Stand for a foot joystick, over a swinging lever. Datum: the base's top, straight below the joystick's pivot, which is 81.5 up; x is forward. The joystick leans 15° forward. Its four M3 pillars (24 mm radius, at -57°, 33°, 123°, 213°) stand 37 below the pivot along its axis. The stick, 6 mm there, must stop at 12° in four directions, one at a time.

Four switches, each with two M2 screws 9.5 apart, stand 18.8 out, with the screws' middle 5.5 to the side (clockwise from above), and need 2 mm of adjustment. The lever pivots at x = -46.5, is 20 wide and swings 16° each way. Base holes, M3: x = 4.5 and 18.5, y = ±44. Behind x = -2.5, keep clear up to 30 high beside the lever. A tube fitting needs an M3 thread at x = -15.5, 38 up, on the +y side. A person stepping on the joystick puts 1,350 N through it.

It is a table with two legs, laser cut from one 2.5 mm sheet and bent, so no weld can warp the gate. The top leans 15° with the joystick, and the legs' lower ends are cut and bent so that the feet lie flat.

The top is also the stop. Two crossed slots, 7 mm wide for a 6 mm stick and 22.9 long, end where the stick reaches 12°. Short slots let the switches be set.

The legs' inner faces are 65 mm apart, which clears the lever's edge by 1.7 mm at the front of the feet. The feet start at x = -1.5, and behind them the legs arch at 32 mm, over the space to be kept free.

Under 1,350 N each side has 675 N at a mean 17 mm from its leg, or 11.5 N·m. The legs and the middle of the top share it. All of it would be only 190 MPa in the 58 mm bend, but 570 in the leg, which is 19 mm wide under the arch, and 400 in the middle, where the gate and the switches' slots leave 27 mm. At half each that is 290 and 200 MPa, hence S355. The true share isn't known, so this needs a load test.

The part in FreeCAD (millimetres):

```python
"""Bridge. Spans the lever. Its top has the cross gate, and leans with the stick in use. Here the top is drawn level, so the feet lean; the origin is in the middle of the top's underside.
The places of the stick, feet, arch and screws count from a point 11.5 behind the brief's datum and 6 below it."""

import FreeCAD as App
import Part
from FreeCAD import Vector
from math import cos, radians, sin, tan

X, Y, Z = Vector(1, 0, 0), Vector(0, 1, 0), Vector(0, 0, 1)
CLEAR = {2: 2.4, 3: 3.4, 4: 4.5}  # clearance holes by thread
SETTING = 2  # length over which a slotted part can be set


def polar(r, angle):
    return r * cos(radians(angle)), r * sin(radians(angle))


FOOT_H = BASE_T = 3
DECK = FOOT_H + BASE_T
STICK_AT, STICK_LEAN, TILT = Vector(11.5, 0, 87.5), 15, 12
STICK_LOW_D = 6
BRIDGE_TOP, BRIDGE_T, BRIDGE_L, BRIDGE_W = -37, 2.5, 58, 60
BRIDGE_FOOT_X, BRIDGE_FOOT_L, BRIDGE_ARCH_Z = (10, 36), 11.5, 38
BRIDGE_SIDE = BRIDGE_W / 2 + 2 * BRIDGE_T  # outside of its legs
BRIDGE_SCREWS = [(x, BRIDGE_SIDE + BRIDGE_T + 6.5) for x in (16, 30)]  # on one side
GATE_W, GATE_L = 7, 2 * ((BRIDGE_T - BRIDGE_TOP) * tan(radians(TILT)) + STICK_LOW_D / 2 / cos(radians(TILT)))
PILLARS = [polar(24, 90 * k - 57) for k in range(4)]
SWITCH_HOLES = (-4.75, 4.75)
SWITCH_AT = (18.8, -5.5)  # its lever stands at 13.6 and trips at 8.8 +-0.8; the stick takes it to 8.1
SWITCH_PLACES = [App.Placement(Vector(), App.Rotation(Z, 90 * k)) * App.Placement(Vector(*SWITCH_AT, 0), App.Rotation(Z, 90))
                 for k in range(4)]
SWITCH_SCREWS = [place * App.Placement(Vector(x, 0, 0), App.Rotation()) for place in SWITCH_PLACES for x in SWITCH_HOLES]
UNION_SCREW = (-4, 44)
STICK = App.Placement(STICK_AT, App.Rotation(Y, STICK_LEAN))


def slot(length, width, height):
    """A slot along x, with length between the centres of its ends."""
    a, r = length / 2, width / 2
    edges = [
        Part.LineSegment(Vector(-a, -r, 0), Vector(a, -r, 0)),
        Part.Arc(Vector(a, -r, 0), Vector(a + r, 0, 0), Vector(a, r, 0)),
        Part.LineSegment(Vector(a, r, 0), Vector(-a, r, 0)),
        Part.Arc(Vector(-a, r, 0), Vector(-a - r, 0, 0), Vector(-a, -r, 0)),
    ]
    return Part.Face(Part.Wire([e.toShape() for e in edges])).extrude(Vector(0, 0, height))


def polygon(points):
    return Part.Face(Part.makePolygon(points + points[:1]))


BRIDGE = STICK * App.Placement(Vector(0, 0, BRIDGE_TOP - BRIDGE_T), App.Rotation())
LEANING = BRIDGE.inverse()  # from the level of the feet to that of the top

t = BRIDGE_T

# top
top = Part.makeBox(BRIDGE_L, BRIDGE_W, t, Vector(-BRIDGE_L / 2, -BRIDGE_W / 2, 0))
holes = [slot(GATE_L - GATE_W, GATE_W, t).rotated(Vector(), Z, turn) for turn in (0, 90)]
holes += [Part.makeCylinder(CLEAR[3] / 2, t, Vector(x, y, 0)) for x, y in PILLARS]
holes += [slot(SETTING, CLEAR[2], t).rotated(Vector(), Z, 90).transformed(screw.toMatrix()) for screw in SWITCH_SCREWS]
for hole in holes:
    top = top.cut(hole)

# bend between top and leg
section = polygon([Vector(x, BRIDGE_W / 2, z) for x, z in
                   ((-BRIDGE_L / 2, 0), (BRIDGE_L / 2, 0), (BRIDGE_L / 2, t), (-BRIDGE_L / 2, t))])
shoulder = section.revolve(Vector(0, BRIDGE_W / 2, -t), -X, 90)


# leg
def on_leg(x, z):
    return LEANING.multVec(Vector(x, BRIDGE_SIDE - t, z))


(rear, front), knee, ankle = BRIDGE_FOOT_X, BRIDGE_ARCH_Z, DECK + 2 * t
corners = [Vector(-BRIDGE_L / 2, BRIDGE_SIDE - t, -t), Vector(-BRIDGE_L / 2, BRIDGE_SIDE - t, -t - 9),
           on_leg(-10, knee + 2), on_leg(rear, knee), on_leg(rear, ankle), on_leg(front, ankle),
           on_leg(front, ankle + 10), Vector(BRIDGE_L / 2, BRIDGE_SIDE - t, -t)]
leg = polygon(corners).extrude(Vector(0, t, 0))

# bend between leg and foot
section = polygon([Vector(x, y, ankle) for x, y in
                   ((rear, BRIDGE_SIDE - t), (front, BRIDGE_SIDE - t), (front, BRIDGE_SIDE), (rear, BRIDGE_SIDE))])
heel = section.revolve(Vector(0, BRIDGE_SIDE + t, ankle), X, 90)

# foot
foot = Part.makeBox(front - rear, BRIDGE_FOOT_L, t, Vector(rear, BRIDGE_SIDE + t, DECK))
toe = BRIDGE_SIDE + t + BRIDGE_FOOT_L
foot = foot.makeFillet(3, [e for e in foot.Edges if e.CenterOfMass.y > toe - 0.01 and e.BoundBox.ZLength > t / 2])
for x, y in BRIDGE_SCREWS:
    foot = foot.cut(Part.makeCylinder(CLEAR[3] / 2, t, Vector(x, y, DECK)))

legs = [shoulder, leg]
legs += [part.mirror(Vector(), Y) for part in legs]
feet = [heel, foot]
feet += [part.mirror(Vector(), Y) for part in feet]
bridge = top.multiFuse(legs + [part.transformed(LEANING.toMatrix()) for part in feet])

union_hole = Part.makeCylinder(1.5, t, on_leg(*UNION_SCREW), Y)
result = bridge.cut(union_hole).removeSplitter()
Part.show(result)
```
